Each of four steered legs needs two side plates that join the wheel drive to the turntable above; 240 a year. One shape should serve both sides, front and rear. Measure x outward from the steering axis, which runs through the tyre's middle, and heights from the ground.

- Above: a horizontal plate, underside at 930, welded along the top.
- Between the pair: an upright drive plate, x = −197 to −185, welded in on the rear legs. On the front legs only a fixed plate above 665 is welded in; the drive's own plate slides below it with the wheel, and must stay clear of the side plates.
- Front legs only: a foot plate at 220 to 235 high, x = −266 to −200.
- Tyre: 830 across and 320 wide; front wheels rise 50. The side plates stand 196 fore and aft of the axle.
- Cover: M6 screws at x = −348, heights 330, 600 and 870.
- Lashing eyes: M8 pairs 84 apart, upright, at x = −255, centred at 310 and 750.
- One cable in a 16 mm grommet at x = −250, height 895.

Near the tyre's top the pair carries 4.7 kN m of sideways bending. Stones and mud hit it.

The load path runs up beside the tyre and then out over it to the steering axis, so the plate is an upright with an arm at the top. I cut it from 8 mm S355. It is flat, so turning it over makes the other hand.

The upright is 196 mm deep. Two plates alone have a modulus of 2 × 8 × 196²/6 = 102,000 mm³, so 4.7 kN m gives 46 MPa before the plate welded in between them helps. Its straight outboard edge stands 8 mm past that plate, which leaves room for a weld, and 17 mm from the tyre's side.

Where the edge turns out over the tyre, both inside corners have a 90 mm radius, because the bending changes direction there. The lower inboard corner is cut off at a slant, and the foot ends 205 mm above the ground. The 8 mm thickness gives the M8 lashing threads one full diameter. It is powder coated after welding.

CAD program (CadQuery, mm):

```python
"""Cheek: a leg's side plate, drawn lying flat. x runs outward from the steering axis, y is the height above the ground, z the thickness."""

import cadquery as cq


def grid(xs, ys):
    return [(x, y) for x in xs for y in ys]


def both(*values):
    return [sign * v for v in values for sign in (-1, 1)]


LEAD_HOLE = 16
YOKE_Z = 930
HUB_X = -185
LEG_IN = -373
CHEEK_T = 8
LEG_FOOT = 205
THROAT, THROAT_R = [(HUB_X + 8, 825), (-130, 875)], 90  # where the cheek sweeps out over the tyre
CHEEK = [(LEG_IN, YOKE_Z), (LEG_IN, 280), (-290, LEG_FOOT), (HUB_X + 8, LEG_FOOT), *THROAT, (10, 905), (10, YOKE_Z)]
LEG_COVER_SCREWS = grid([LEG_IN + 25], (330, 600, 870))
LASHING_X, LASHING_ZS, LASHING_SCREW = -255, (310, 750), 42
LEG_SIDE_WAY = (-250, 895)


def in_throat(edge):
    return THROAT[0][1] - 1 < edge.Center().y < THROAT[1][1] + 1


cheek = (
    cq.Workplane("XY")
    .polyline(CHEEK)
    .close()
    .extrude(CHEEK_T)
    .edges("|Z")
    .filter(lambda e: not in_throat(e))
    .fillet(4)
    .edges("|Z")
    .filter(in_throat)
    .fillet(THROAT_R)
)

cheek = (
    cheek.faces(">Z")
    .workplane(origin=(0, 0, 0))
    .pushPoints(LEG_COVER_SCREWS)
    .hole(6)
    .pushPoints([(LASHING_X, z + step) for z in LASHING_ZS for step in both(LASHING_SCREW)])
    .hole(8)
    .pushPoints([LEG_SIDE_WAY])
    .hole(LEAD_HOLE)
)

result = cheek
```
